Inside a lighter, a coil spring throws the lid through a small link, and this part slides between the two. It runs in a greased brass bore of 3.3 mm. The spring below has a 1.9 mm inside diameter and pushes with 12 to 25 N. The link's foot is 1 mm wide, 0.6 mm thick and rounded at 0.5 mm radius; it must not wander off centre as the link leans from 3.5 degrees one way to 31 degrees the other. The foot's centre travels from 0.9 mm above the bore's mouth to 2.0 mm below it, and a ledge overhangs the bore 1.5 mm above the mouth. Life is 10,000 openings, and the yearly number 20,000.

The leaning link pushes sideways with up to 13 N, so the plunger has to be long enough not to tilt and jam. Its guided part is 3.2 mm thick and 5 mm long, and 3.8 mm of that is still in the bore when it stands highest. There its top is 1.2 mm above the mouth, under the ledge.

The top has a conical socket, 0.8 mm deep and 0.7 mm wide at the bottom, which centres the link's foot and holds grease. Its sides slope at 45 degrees, so a link leaning 31 degrees touches them only with its round foot. Below, a 1.8 mm spigot, 1.8 mm long, keeps the spring central.

I choose 304 stainless steel, since it runs against a softer bore and must not rust there. All steps lie in line, so an automatic lathe turns the whole part from bar, spigot and socket included. Cold heading does not suit it: the body would take 15 mm of 1.8 mm wire, over 8 diameters, and one blow upsets little more than 2.

The model, in FreeCAD:

```python
"""Plunger. z = 0 is the shoulder that rests on the spring, not the bore's mouth; the socket faces up."""

import FreeCAD as App
import Part
from FreeCAD import Vector

PLAY = 0.1
STEM_L = 1.8
WELL_BORE = 3.3
PLUNGER_L, SOCKET_D, SOCKET_H, SPIGOT_D = 5, 0.7, 0.8, 1.8  # the link's foot rocks in the plunger's greased socket
PLUNGER = [(0, -STEM_L), (SPIGOT_D / 2, -STEM_L), (SPIGOT_D / 2, 0), ((WELL_BORE - PLAY) / 2, 0), ((WELL_BORE - PLAY) / 2, PLUNGER_L),
           (SOCKET_D / 2 + SOCKET_H, PLUNGER_L), (SOCKET_D / 2, PLUNGER_L - SOCKET_H), (0, PLUNGER_L - SOCKET_H)]

points = [Vector(r, 0, z) for r, z in PLUNGER]
profile = Part.Face(Part.makePolygon(points + points[:1]))
piece = profile.revolve(Vector(0, 0, 0), Vector(0, 0, 1), 360)

# round both rims of the head, then the tip of the spigot
circles = [e for e in piece.Edges if isinstance(e.Curve, Part.Circle)]
rims = [e for e in circles if abs(e.Curve.Radius - (WELL_BORE - PLAY) / 2) < 1e-6]
tip = [e for e in circles if abs(e.Curve.Center.z + STEM_L) < 1e-6]
piece = piece.makeFillet(0.2, rims + tip)

result = piece
Part.show(result)
```
